A toy chopper has a raked fork for show; the wheel's load goes through another piece. This part is its left leg, 100,000 a year, clipped on by a child. With the front axle as datum and distances outward from the wheel's middle plane, the axle offers a shoulder, 4.2 mm across, at 12.4 mm and then a 3.2 mm stub to 18.6 mm. A cap, 8.5 mm across and 4.3 mm long, goes over the stub's end and should finish flush at 20.5 mm. Up the leg, a fairing has two sockets for 2.8 mm pegs at 46.4 and 54 mm from the axle, 17.65 mm from the middle plane. Their mouths face the leg 3.3 mm in front of the line through the axle, and they take 4 mm of peg.

With no wheel load to carry, the leg is an ABS moulding sized for handling and looks: a bar 5.7 mm wide and 3.7 mm deep, reaching 58 mm from the axle, just past the upper peg.

At the foot an 11 mm boss runs from the axle's shoulder to the outside. Its socket takes 3.8 mm of the stub and grips it with three ribs, and the leg stops on the shoulder, so a hard push cannot reach the wheel. A recess of 8.9 mm takes the cap flush and leaves 2.4 mm of stub for it to hold.

The boss would be a thick lump that sinks, so a ring-shaped groove cores it from the inner face, which is hidden.

Two 2.8 mm pegs stand square off the front face and enter the fairing by 4 mm. Two of them also fix the angle between leg and fairing.

The model, in CadQuery:

```python
"""Left fork leg. Origin on the front axle in the leg's middle plane, 17.65 mm outward from the wheel's; x up the leg, y to its front, z outward."""

from math import radians, sin, tan
import cadquery as cq

WALL = 1.2
DRAFT = 1
SLOPE = tan(radians(DRAFT))
TIGHT = 0.05  # a peg's interference in its socket's ribs: 10 to 20 N on or off; the ribs are cut steel-safe and tuned at the first shots
RIB_R, RIB_L, RIB_CLEAR = 1.2, 2, 0.08  # a rib's crown and gripping length, and the play of the socket between its ribs
RUNNING = 0.2  # plastic shafts
LEAD_IN = 0.3
SMALL_PEG_L = 4
EYE_OUT = 12.4
FORK_W, LEG_W, LEG_L, LEG_BACK, LEG_FRONT = 41, 5.7, 58, -0.4, 3.3
LEG_X = (FORK_W - LEG_W) / 2
LEG_BOSS_D, LEG_BLEND, CAP_D, CAP_L = 11, 2.5, 8.5, 4.3
LEG_PEGS = (46.4, 54)
FAIRING_PEG = 2.8
FRONT_JOURNAL = 4.2
FRONT_STUB = 3.2


def outline(points, plane="XY", z=0):
    """A closed polygon through (x, y) or (x, y, corner radius), from a sharp first corner."""
    spots = [cq.Vector(p[0], p[1]) for p in points]
    sketch = cq.Workplane(plane).workplane(offset=z).moveTo(spots[0].x, spots[0].y)
    for k in range(1, len(points)):
        here, radius = spots[k], points[k][2] if len(points[k]) > 2 else 0
        if radius:
            back, on = (spots[k - 1] - here).normalized(), (spots[(k + 1) % len(spots)] - here).normalized()
            half = back.getAngle(on) / 2
            reach = radius / tan(half)
            start, end = here + back * reach, here + on * reach
            middle = here + (back + on).normalized() * (radius / sin(half) - radius)
            sketch = sketch.lineTo(start.x, start.y).threePointArc((middle.x, middle.y), (end.x, end.y))
        else:
            sketch = sketch.lineTo(here.x, here.y)
    return sketch.close()


def inset(points, by):
    """The same polygon with every side moved inward."""
    spots = [cq.Vector(p[0], p[1]) for p in points]
    hand = 1 if sum(spots[k - 1].cross(spots[k]).z for k in range(len(spots))) > 0 else -1
    moved = []
    for k, p in enumerate(points):
        a, b = (spots[k] - spots[k - 1]).normalized(), (spots[(k + 1) % len(spots)] - spots[k]).normalized()
        spot = spots[k] + cq.Vector(-a.y - b.y, a.x + b.x) * (hand * by / (1 + a.dot(b)))
        radius = p[2] if len(p) > 2 else 0
        moved.append((spot.x, spot.y, radius and max(radius - by * (1 if a.cross(b).z * hand > 0 else -1), 0.2)))
    return moved


def stack(levels):
    """A ruled loft through (height, polygon)."""
    return cq.Workplane(obj=cq.Solid.makeLoft([outline(points, z=z).val() for z, points in levels], True))


def turned(profile):
    """A profile of (radius, height, corner radius) revolved about the z axis."""
    return outline(profile, "XZ").revolve(360, (0, 0), (0, 1))


r, inner, outer = LEG_BOSS_D / 2, EYE_OUT - LEG_X, LEG_W / 2
bar = [(0, 0, 0), (3.9, -3.4, 0), (5.9, LEG_BACK, LEG_BLEND), (LEG_L, LEG_BACK, 1.6), (LEG_L, LEG_FRONT, 0.6), (4.9, LEG_FRONT, LEG_BLEND), (2, 4.8, 0)]
leg = stack([(-outer, inset(bar, 0.3)), (0.25 - outer, inset(bar, 0.06)), (0, bar), (outer - 0.25, inset(bar, 0.06)), (outer, inset(bar, 0.3))])
leg = leg.union(turned([(0, inner), (r - 0.1, inner, 0.3), (r, 0), (r - 0.06, outer, 0.4), (0, outer)]))

# the cap's drafted seat
floor, cap_r = outer - CAP_L, (CAP_D + 0.4) / 2
leg = leg.cut(turned([(0, outer), (cap_r, outer), (cap_r - CAP_L * SLOPE, floor), (0, floor)]))

# A drafted socket for the front axle's round stub. Three broad ribs guide the peg
# and grip its end, and the wall flexes between them, so that it can be plugged again and again
depth, socket_r, rib_r = floor - inner, (FRONT_STUB + RIB_CLEAR) / 2, min(RIB_R, FRONT_STUB / 3)
mouth, land = socket_r + depth * SLOPE, max(depth - LEAD_IN - RIB_L, 2 * LEAD_IN)
core_pin = turned([(0, inner - 0.1), (mouth + 0.3, inner - 0.1), (mouth, inner + 0.2), (socket_r, floor), (0, floor)])
start = inner + LEAD_IN
rib = turned([(0, start), (rib_r - (TIGHT + RIB_CLEAR) / 2, start), (rib_r, inner + land), (rib_r, floor + 1), (0, floor + 1)])
rib = rib.translate(((FRONT_STUB - TIGHT) / 2 + rib_r, 0, 0))
for angle in (30, 150, 270):
    core_pin = core_pin.cut(rib.rotate((0, 0, 0), (0, 0, 1), angle))
leg = leg.cut(core_pin)

# cores out a boss on the front axle from its hidden face
inside, outside = (FRONT_JOURNAL + RUNNING) / 2 + 1, LEG_BOSS_D / 2 - WALL + 0.1
groove_end = floor - WALL - 0.2
leg = leg.cut(turned([(inside, inner), (outside, inner), (outside - 0.1, groove_end), (inside + 0.1, groove_end)]))

# straight pegs with chamfered tips for the fairing
pegs = (
    cq.Workplane("XZ", origin=(0, 1, 0))
    .pushPoints([(s, 0) for s in LEG_PEGS])
    .circle(FAIRING_PEG / 2)
    .extrude(-(LEG_FRONT + SMALL_PEG_L - 1))
    .faces(">Y")
    .edges()
    .chamfer(LEAD_IN)
)
leg = leg.union(pegs)

result = leg
```
